A polypropylene door, 20 mm thick, hangs on two pins at its right edge. This block holds the upper pin in front of a steel plate. Annual quantity: 120.

Measure sideways from the pin's axis, and up from the door's edge below the block.
- Pin: steel, 6 × 40, lower half turning in the door, 18 in front of the plate and 7 behind the door's front face.
- Plate: M6 threads 15.5 to the left of the pin, at heights 13.25 and 43.25.
- Door: 27 to the left, with a corner radius of 5.5 at the notch. It swings out by 128°.
- Cabinet opening: 12 to the right and 57.5 up, with a corner radius of 16.
- The block's face should be flush with the door and match it in look.
- Worst load: 140 N outward on the pin, 12 below the block, if pressure builds up behind the door.
- Water splashes, up to 70 °C; the screws must stay tight.

To match the door, the block is milled from the same polypropylene: 31.5 × 48.5 × 25, flush in front. It stands 4 mm above the door's edge and 5 mm inside the cabinet's opening. Its front inner edge is 25.5 mm from the pin, so the door's edge, at 27, swings past.

The pin is pressed 20 mm deep into a 5.9 mm bore. With 140 N acting 12 mm below, the pressure at the bore's mouth peaks at 4 × 140 / (6 × 20) × 1.9 = 9 MPa. Half the depth would raise it to 26 MPa, and polypropylene yields at about 30 when cool and less when warm.

Polypropylene creeps under a screw head. The two holes are therefore 9 mm, stepped to 11, for headed steel sleeves that carry the clamping force to the plate. The screw heads end 1 mm under the face. A radius of 3.5 at the lower inner corner follows the notch's rounded corner. One of 11 at the upper outer corner keeps the gap of 5 mm round the corner of the cabinet's opening.

The part in build123d (millimetres):

```python
"""Upper hinge block.

The origin lies on the front face, over the pin's axis, at half the block's height: 28.25 above the door's edge.
x points right, y up and z out of the front face.
"""

from build123d import *

PITCH = {3: 0.5, 4: 0.7, 5: 0.8, 6: 1, 8: 1.25, 9.73: 0.907, 12: 1.5, 13.16: 1.337, 16: 1.5}
BSP_8TH = 9.73
PORT_DEPTH = 10.5
CAP_BORE = 11
LIMITER_D = 9
LIMITER_HEAD = 1
DOOR_HALF = 160
DOOR_R = 11
HINGE_R = 3.5
HINGE_U, HINGE_W, HINGE_WIDE, HINGE_HIGH = 153, -7, 31.5, 48.5
HINGE_SCREW_U, HINGE_SCREW_V, HINGE_SINK, HINGE_EDGE = 137.5, 15, 7, 1
PIN_D = 6
PIN_SEAT = 20
PIN_MOUTH = 7
PIN_FIT = 0.1
GAS_WAY = 3
SEAL_FEED_U = 149.5
SEAL_FEED_D = 8.5
FRONT_PLATE_Z = -25
UP = (0, 0, 1)
DOWN = (0, 0, -1)
AFT = (0, 1, 0)
STANDING = (Align.CENTER, Align.CENTER, Align.MIN)


def at(point, way=UP):
    """A place at point whose z runs along way."""
    return Plane(origin=point, z_dir=way).location


def block(xs, ys, zs, mode=Mode.ADD):
    with Locations((min(xs), min(ys), min(zs))):
        Box(*(abs(b - a) for a, b in (xs, ys, zs)), align=Align.MIN, mode=mode)


def drill(points, way, d, depth):
    with Locations(*[at(p, way) for p in points]):
        Cylinder(d / 2, depth, align=STANDING, mode=Mode.SUBTRACT)


def tap(points, way, d, depth):
    """Blind tapped holes; the core hole runs two pitches further."""
    drill(points, way, d, depth)
    drill(points, way, core_hole(d, PITCH[d]), depth + 2 * PITCH[d])


def core_hole(d, pitch):
    return round(d - pitch + 0.01, 1)


def countersink(points, way, d):
    with Locations(*[at(p, way) for p in points]):
        Cone(d / 2, d / 4, d / 4, align=STANDING, mode=Mode.SUBTRACT)


def top_face(piece):
    return piece.faces().filter_by(Plane.XY).sort_by(Axis.Z)[-1]


way = 1

inner, outer, end = DOOR_HALF - HINGE_WIDE - HINGE_U, DOOR_HALF - HINGE_U, HINGE_HIGH / 2
screws = [(HINGE_SCREW_U - HINGE_U, side * HINGE_SCREW_V, 0) for side in (-1, 1)]
with BuildPart() as piece:
    block((inner, outer), (-end, end), (FRONT_PLATE_Z, 0))
    fillet(piece.edges().filter_by(Axis.Z).sort_by(Axis((0, 0, 0), (1, 1, 0)))[-1], DOOR_R)
    fillet(piece.edges().filter_by(Axis.Z).sort_by(Axis((0, 0, 0), (1, 1, 0)))[0], HINGE_R)
    chamfer(top_face(piece).edges(), HINGE_EDGE)
    drill(screws, DOWN, LIMITER_D, -FRONT_PLATE_Z)
    drill(screws, DOWN, CAP_BORE, HINGE_SINK + LIMITER_HEAD)
    drill([(0, -end, HINGE_W)], AFT, PIN_D - PIN_FIT, PIN_SEAT)
    if way < 0:  # skipped here: only the lower hinge block, way = -1, has these holes, which lead gas to the door's seal
        countersink([(0, -end, HINGE_W)], AFT, PIN_MOUTH)
        drill([(0, -end, HINGE_W)], AFT, GAS_WAY, end + 3)
        tap([(SEAL_FEED_U - HINGE_U, 0, FRONT_PLATE_Z)], UP, BSP_8TH, PORT_DEPTH)
        drill([(SEAL_FEED_U - HINGE_U, 0, FRONT_PLATE_Z)], UP, SEAL_FEED_D, HINGE_W - FRONT_PLATE_Z + GAS_WAY / 2 + 0.5)
        mirror(about=Plane.XZ, mode=Mode.REPLACE)

result = piece.part
```
